- Sits on the shaft of a small brushed motor and drives the first wheel of a servo's gear train.
- Shaft: 1.0 across, end at z 18.85 (mm from the servo's underside). The motor's front boss ends at z 17.5.
- The motor goes in from below with the pinion on it, through a hole that narrows to 3.7. A fixed ceiling is at z 19.15.
- Wheel: 40 teeth, module 0.3, 20 degrees, shift -0.5, tip 12.3, centres 7.2, face z 17.8 to 18.6. It is dropped into mesh from above, and must turn five times slower.
- 9,500 rpm free, 2.2 mN m at stall, in both directions.
- 200,000 a year, for use at -10 to 50 °C.

A reduction of five from a 40-tooth wheel means 8 teeth. A profile shift of +0.5 thickens their roots and keeps the centres at 7.2. The tip circle is 3.22 and passes the 3.7 hole.

With a 1 mm shaft, only 0.48 of wall is left under the teeth. A plastic ring that thin would relax and slip, so the pinion is brass. The bore is 0.985, 0.015 tight, and opens wider at its lower end to start on the shaft.

The blank is turned and drilled from bar, then hobbed on its own bore so that the teeth run true at 9,500 rpm.

It is 1.2 high and ends flush with the shaft, so it covers the wheel's 0.8 face with some over at both ends. The top of the teeth is chamfered by 0.2, which leads the wheel into mesh.

The model, in CadQuery:

```python
"""Motor pinion. Its underside is at z = 0 here, which is z 17.65 from the servo's underside."""

import math
import cadquery as cq

motor_centres = 7.2
stage_1 = (0.3, motor_centres, 0.025, (8, 0.5, 3.22), (40, -0.5, 12.3))
pressure_deg = 20
pinion_high = 1.2
pinion_mouth = 0.15
pinion_lead = 0.2
pinion_bore = 0.985


def turned(outline):
    """An outline (r, z) revolved about an upright axis."""
    return cq.Workplane("XZ").polyline(outline).close().revolve(360, (0, 0, 0), (0, 1, 0))


def gear_plan(stage, gear, mate, heading):
    """Involute teeth with fully rounded roots; one tooth points along heading."""
    (module, centres, thinning, *_), (teeth, shift, tip_d) = stage, gear
    pressure, pitch_r, step = math.radians(pressure_deg), module * teeth / 2, 360 / teeth
    base_r, tip_r, root_r = pitch_r * math.cos(pressure), tip_d / 2, centres - mate[2] / 2 - module / 4
    thick = module * (math.pi / 2 + 2 * shift * math.tan(pressure)) - thinning

    def half_angle(r):
        roll = math.acos(min(base_r / r, 1))
        return math.degrees(thick / 2 / pitch_r + math.tan(pressure) - pressure - math.tan(roll) + roll)

    def unrolled(r):
        return math.sqrt(max(r * r - base_r * base_r, 0))

    def point(r, angle):
        return r * math.cos(math.radians(angle)), r * math.sin(math.radians(angle))

    round_r = 0.4 * module
    for _ in range(12):  # the round that touches both flanks and the root circle
        round_r = base_r * math.radians(step / 2 - half_angle(root_r + round_r))
    start_r = math.hypot(base_r, max(unrolled(root_r + round_r) - round_r, 0))
    parts = 2 if teeth < 17 else 1  # arcs to a flank
    radii = [math.hypot(base_r, unrolled(start_r) + (unrolled(tip_r) - unrolled(start_r)) * (k / 2 / parts) ** 0.7) for k in range(2 * parts + 1)]

    plan = cq.Workplane("XY").moveTo(*point(radii[0], heading - half_angle(radii[0])))
    for at in (heading + k * step for k in range(teeth)):
        for k in range(parts):
            plan = plan.threePointArc(*[point(r, at - half_angle(r)) for r in radii[2 * k + 1:2 * k + 3]])
        plan = plan.threePointArc(point(tip_r, at), point(radii[-1], at + half_angle(radii[-1])))
        for k in reversed(range(parts)):
            plan = plan.threePointArc(*[point(r, at + half_angle(r)) for r in (radii[2 * k + 1], radii[2 * k])])
        plan = plan.threePointArc(point(root_r, at + step / 2), point(radii[0], at + step - half_angle(radii[0])))
    return plan.close()


def pinion_plan(stage, toward):
    *_, pinion, wheel = stage
    return gear_plan(stage, pinion, wheel, toward)


teeth, tip_r = pinion_plan(stage_1, 180), stage_1[3][2] / 2
bore = turned([(0, 0), (pinion_bore / 2 + pinion_mouth, 0), (pinion_bore / 2, pinion_mouth), (pinion_bore / 2, pinion_high), (0, pinion_high)])
lead = turned([(tip_r - pinion_lead, pinion_high), (tip_r + pinion_lead, pinion_high - 2 * pinion_lead), (tip_r + pinion_lead, pinion_high)])

result = teeth.extrude(pinion_high).cut(bore).cut(lead)
```
